A spraying drone carries its liquid under the body, between four legs. Origin: the machine's centre, in the plane of the arms; y points to the tail, z up.

- Hold 10 litres, show when full, and drain almost empty.
- Legs: M4 screws at x = ±159, y = ±47 and ±83, z = -226, into sides leaning 20 degrees inward. These fixings adjust for 1% of scatter.
- Battery plate, 183 mm wide: underside at z = -205, countersunk M4 at (±54, -90) and (0, 76). Straps pass under it.
- Filling must be possible with the battery fitted. The filler cap fits a 95 mm neck, the outlet cover a 43 mm neck; both have one turn of 4 mm pitch.
- Pump (four M4, 60 x 62 mm), flow meter (two M4, 40 mm apart), altimeter (two, 66 mm) and radar (two, 32 mm) hang underneath. An M4 hose clip sits low on each side, at x = ±157, y = 80, z = -296.
- Pesticide and sun. Liquid and a 6 kg battery, at 2.4 g.
- 2,000 a year.

A closed hollow shape with necks and many fixings suits rotation moulding. At 2,000 a year its simple tool counts for more than the faster cycle of blow moulding. HDPE resists pesticide and fertiliser. Plain HDPE turns brittle in the sun, so the grade must be UV-stabilised, and pale enough for the level to show through. The wall is 3 mm thick.

The floor falls to a sump from all sides, by 10 degrees and at the rear by 15, so little liquid stays behind. Only the altimeter's level pad lies lower than the floor round it, and holds back about 12 ml. The outlet hole is 25 mm. The filler stands ahead of the battery, at y = -222, with an 83 mm mouth trimmed after moulding. Scatter of 1% moves the crest of its 98 mm thread by 0.5 mm on the radius, and the cap has only 0.2 mm of play. The crest is therefore moulded 0.5 mm higher than drawn, and trimmed to 98 mm together with the mouth.

Self-tapping inserts need depth that a 3 mm wall lacks. Loose pins in the mould therefore form blind pockets, 5.5 mm wide and 11.5 mm deep, with the wall grown round them, so no screw opens a leak.

The battery plate rests on 3 mm pads, which leave room for the straps. A groove in the back at z = -245 marks 10 litres.

The part in CadQuery (millimetres):

```python
"""Tank."""

from math import cos, radians, tan
import cadquery as cq

ARM_Z = 475
THREAD_FLANK = 30
SKID_X = 262
LEG_Y = 65
LEG_LEAN = 20
FOOT_D = 32
SKID_Z = FOOT_D / 2 - ARM_Z
CLAMP_STATION = 254
TANK_PAD = 17
TANK_SCREW_Y = 18
TANK_TOP, TANK_BELT, TANK_BOTTOM, TANK_BACK = -190, -270, -357, 167
TANK_WALL, TANK_EDGE, TANK_BLEND = 3, 9, 6
TANK_HALF = SKID_X - (TANK_BELT - SKID_Z) * tan(radians(LEG_LEAN)) - TANK_PAD / cos(radians(LEG_LEAN))
BROW_Y, BROW_SLOPE, BOW_Y, BOW_SWEEP, CHIN, CHIN_SLOPE, BILGE_LEAN = -150, 9, -131, 36, (-283, -278), 28, 34.5
NECK_Y, NECK_D = -222, 122
FILLER_D, FILLER_H, MOUTH_D = 95, 12.5, 83
NECK_PITCH = 4
NECK_THREAD = (1.5, 1.4, NECK_PITCH, -5.9, 1)  # height, tip, pitch, start and turns
BAY_HALF, BAY_FRONT, BAY_FLOOR, PLATE_Z = 94, -110, -208, -205
BAY_STEP = (76, -96)
GRIP_X, GRIP_Y, GRIP_Z = 76, -170, -232
SUMP_AT = (0, -32)
SUMP_D = 43
SUMP_H = 16
SUMP_HOLE = 25
SUMP_FLAT, FLOOR_FALL, REAR_FALL = 26, 10, 15  # the floor falls to the sump from all four sides
POCKET_D, POCKET_DEPTH = 5.5, 11.5
RISER_CLIP_AT = (80, 32)
FULL_Z, MARK_HALF = -245, 30  # the 10 litre mark
PUMP_AT = (18, 112)
PUMP_FEET = (60, 62)
METER_AT, METER_FEET = (10, 34), 40
ALTIMETER_AT, ALTIMETER_FEET, ALTIMETER_PAD = (80, -42, -355), 66, (30, 48)
BRACKET_FEET = 32
BRACKET_Y = 160
PLATE_SCREWS = [(-54, -90), (54, -90), (0, 76)]
PLATE_RESTS = [(-60, 76), (60, 76), (0, -38)]
X, Y, Z = cq.Vector(1, 0, 0), cq.Vector(0, 1, 0), cq.Vector(0, 0, 1)


def slope(angle):
    return tan(radians(angle))


def corners(size, about=(0, 0)):
    return [(about[0] + i * size[0] / 2, about[1] + j * size[1] / 2) for i, j in ((1, 1), (-1, 1), (-1, -1), (1, -1))]


def from_below(x, y=0):
    """A place at a point, with its z axis down."""
    return cq.Location((x, y, 0), (180, 0, 0))


def leg_frame(side, end, station=0):
    """On the axis of the right (1) or left (-1), rear (1) or front (-1) leg, z up the leg."""
    return cq.Location((side * SKID_X, end * LEG_Y, SKID_Z), (0, -side * LEG_LEAN, 0)) * cq.Location((0, 0, station))


def outward(side):
    return cq.Location((0, 0, 0), (0, 0, 90 - 90 * side))


LEGS = [(1, -1), (1, 1), (-1, -1), (-1, 1)]
CLAMP_PLACES = [leg_frame(side, end, CLAMP_STATION) * outward(side) for side, end in LEGS]
FILLER = cq.Location((0, NECK_Y, TANK_TOP + (NECK_Y - BROW_Y) * slope(BROW_SLOPE)), (BROW_SLOPE, 0, 0))
REAR_FLOOR = cq.Location((0, SUMP_AT[1] + SUMP_FLAT, TANK_BOTTOM), (REAR_FALL, 0, 0))
METER = REAR_FLOOR * cq.Location((*METER_AT, 0), (0, 0, 90))
ALTIMETER = cq.Location(ALTIMETER_AT, (0, 0, 90))
BRACKET = REAR_FLOOR * cq.Location((0, BRACKET_Y, 0))
PUMP_HOLES = corners(PUMP_FEET, (-18, 0))
UNIT_INSERTS = ([REAR_FLOOR * cq.Location((*PUMP_AT, 0)) * from_below(*at) for at in PUMP_HOLES]
                + [place * from_below(i * feet / 2) for place, feet in ((METER, METER_FEET), (ALTIMETER, ALTIMETER_FEET)) for i in (-1, 1)])
BRACKET_INSERTS = [BRACKET * from_below(i * BRACKET_FEET / 2) for i in (-1, 1)]
SIDE_INSERTS = [place * cq.Location((-TANK_PAD, j * TANK_SCREW_Y, 0), (0, 90, 0)) for place in CLAMP_PLACES for j in (-1, 1)]
RISER_CLIPS = [cq.Location((side * TANK_HALF, RISER_CLIP_AT[0], TANK_BELT), (0, side * (90 + BILGE_LEAN), 0))
               * cq.Location((side * RISER_CLIP_AT[1], 0, 0)) for side in (1, -1)]
TANK_INSERTS = SIDE_INSERTS + [cq.Location((x, y, PLATE_Z)) for x, y in PLATE_SCREWS] + UNIT_INSERTS + BRACKET_INSERTS + RISER_CLIPS


def peg(at, way, length, d, draft=0):
    """A round boss from a point; draft narrows it along its way."""
    if draft:
        return cq.Solid.makeCone(d / 2, d / 2 - length * slope(draft), length, at, way)
    return cq.Solid.makeCylinder(d / 2, length, at, way)


def beyond(at, normal, by):
    """The space outside a facet that is moved inward."""
    way = cq.Vector(normal).normalized()
    return peg(cq.Vector(at) - way * by, way, 2000, 4000)


def thread_ridge(root_d, height, tip, pitch, z, turns):
    """A right-handed ridge with blunt ends, whose middle starts on +x at z."""
    r, sunk = root_d / 2, 0.3
    base = tip / 2 + (height + sunk) * slope(THREAD_FLANK)
    helix = cq.Wire.makeHelix(pitch, pitch * turns, r, center=cq.Vector(0, 0, z))
    return (
        cq.Workplane("XZ")
        .polyline([(r - sunk, z - base), (r + height, z - tip / 2), (r + height, z + tip / 2), (r - sunk, z + base)])
        .close()
        .sweep(helix, isFrenet=True)
    )


def faceted(facets, r, grow):
    """A convex solid within facets of (point, outward normal); edges rounded."""
    core = cq.Workplane("XY", origin=(0, 0, TANK_BELT)).box(700, 800, 400)
    for at, normal in facets:
        core = core.cut(beyond(at, normal, r))
    skin = core.solids().val().shell([], r + grow)
    return cq.Solid.makeSolid(max(skin.Shells(), key=lambda s: s.Area()))


def both_sides(facets):
    return facets + [((-p[0], p[1], p[2]), (-n[0], n[1], n[2])) for p, n in facets if n[0]]


def carve(body, hollows, r):
    """Cut hollows into a body and round the new edges."""
    old = cq.Compound.makeCompound([e for shape in (body.val(), *hollows) for e in shape.Edges()])
    return (
        body.cut(cq.Workplane("XY").newObject(hollows))
        .edges()
        .filter(lambda e: cq.Vertex.makeVertex(*e.positionAt(0.3).toTuple()).distance(old) > 0.01)
        .fillet(r)
    )


def tank_form(wall):
    """The shut tank before its mouths are cut, or the room in it."""
    brow = ((0, BROW_Y, TANK_TOP), (0, -slope(BROW_SLOPE), 1))
    chin = ((0, *CHIN), (0, -slope(CHIN_SLOPE), -1))
    hull = faceted(both_sides([
        ((0, 0, TANK_TOP), (0, 0, 1)), ((0, 0, TANK_BOTTOM), (0, 0, -1)), ((0, TANK_BACK, TANK_BELT), (0, 1, 0)), brow, chin,
        ((0, NECK_Y - 10, 0), (0, -1, 0)),
        ((TANK_HALF, 0, TANK_BELT), (1, 0, slope(LEG_LEAN))), ((TANK_HALF, 0, TANK_BELT), (1, 0, -slope(BILGE_LEAN))),
        *[((x * SUMP_FLAT, SUMP_AT[1] + y * SUMP_FLAT, TANK_BOTTOM), (x * slope(fall), y * slope(fall), -1))
          for x, y, fall in ((1, 0, FLOOR_FALL), (0, -1, FLOOR_FALL), (0, 1, REAR_FALL))],
        ((TANK_HALF, BOW_Y, 0), (slope(BOW_SWEEP), -1, 0)),
        ((TANK_HALF, 95, 0), (1, 0.9, 0))]), TANK_EDGE, -wall)
    bays = [faceted(both_sides([((0, 0, BAY_FLOOR), (0, 0, -1)), ((half, 0, BAY_FLOOR), (1, 0, -0.06)), ((0, front, BAY_FLOOR), (0, -1, -0.06))]), 3, wall)
            for half, front in ((BAY_HALF, BAY_STEP[1]), (BAY_STEP[0], BAY_FRONT))]
    # a level pad for the altimeter
    shelf = faceted([(ALTIMETER_AT, -Z), (cq.Vector(ALTIMETER_AT) + Z * 40, Z),
                     *[(cq.Vector(ALTIMETER_AT) + way * (i * reach), way * i - Z * 0.2) for way, reach in zip((X, Y), ALTIMETER_PAD) for i in (-1, 1)]],
                    TANK_BLEND, -wall)
    grips = [faceted([((0, 0, GRIP_Z), (0, 0, -1)), ((i * GRIP_X, 0, GRIP_Z), (-i, 0, -0.06)), ((0, GRIP_Y, GRIP_Z), (0, 1, -0.06))],
                     TANK_BLEND, wall) for i in (-1, 1)]
    neck = (
        cq.Workplane(obj=peg((0, NECK_Y, TANK_BOTTOM - 20), Z, 200, NECK_D - 2 * wall))
        .cut(beyond(*brow, wall + 0.5))
        .cut(beyond(*chin, wall + 0.5))
        .edges("not %LINE")
        .fillet(TANK_BLEND - wall)
    )
    form = carve(cq.Workplane(obj=hull), bays, TANK_BLEND - wall)
    for hollow in grips:
        form = carve(form, [hollow], TANK_BLEND - wall)
    form = form.union(neck).union(shelf)
    filler = cq.Plane(FILLER)
    for foot, way, height, d in ((filler.origin, filler.zDir, FILLER_H, FILLER_D), (cq.Vector(*SUMP_AT, TANK_BOTTOM), -Z, SUMP_H, SUMP_D)):
        form = form.union(peg(foot - way * 10, way, height + 10 - wall, d - 2 * wall))
        form = form.union(peg(foot - way * (wall + 1), way, 1.5 + 0.55 * wall, d + 3 - 0.9 * wall, 45))
    form = form.edges("<Z").fillet(1.2)
    # pads lift the battery plate, so that straps pass under it
    for spots, d in ((PLATE_RESTS, 20), (PLATE_SCREWS, 11)):
        pads = [peg((x, y, PLATE_Z - wall), -Z, PLATE_Z - BAY_FLOOR, d - wall * 0.8, -45) for x, y in spots]
        form = form.union(cq.Workplane("XY").newObject(pads))
    pocket = insert_pocket(wall).solids().val()
    form = form.cut(cq.Workplane("XY").newObject([pocket.moved(place) for place in TANK_INSERTS]))
    if not wall:
        mark = (
            cq.Workplane("YZ")
            .polyline([(TANK_BACK - 0.4, FULL_Z), (TANK_BACK, FULL_Z - 1), (TANK_BACK, FULL_Z + 1)])
            .close()
            .extrude(MARK_HALF, both=True)
        )
        form = form.cut(mark)
        for place, d in ((FILLER * cq.Location((0, 0, FILLER_H)), FILLER_D),
                         (cq.Location((*SUMP_AT, TANK_BOTTOM - SUMP_H), (180, 0, 0)), SUMP_D)):
            form = form.union(cq.Workplane(obj=neck_thread(d).val().moved(place)))
    return form


def neck_thread(d):
    """One turn, under a sealing face at z = 0."""
    return thread_ridge(d, *NECK_THREAD)


def insert_pocket(wall):
    """The blind pocket for an insert under its mouth at z = 0, or the boss that grows over it."""
    pocket = cq.Workplane(obj=peg((0, 0, 0), -Z, POCKET_DEPTH + wall, POCKET_D + 2 * wall))
    if wall:
        pocket = pocket.edges("<Z").fillet(wall)
    return pocket


outside, room = tank_form(0), tank_form(TANK_WALL)
tank = (
    outside.cut(room)
    .cut(peg(cq.Plane(FILLER).origin, cq.Plane(FILLER).zDir, FILLER_H + 1, MOUTH_D))
    .cut(peg((*SUMP_AT, TANK_BOTTOM), -Z, SUMP_H + 1, SUMP_HOLE))
)

result = tank
```
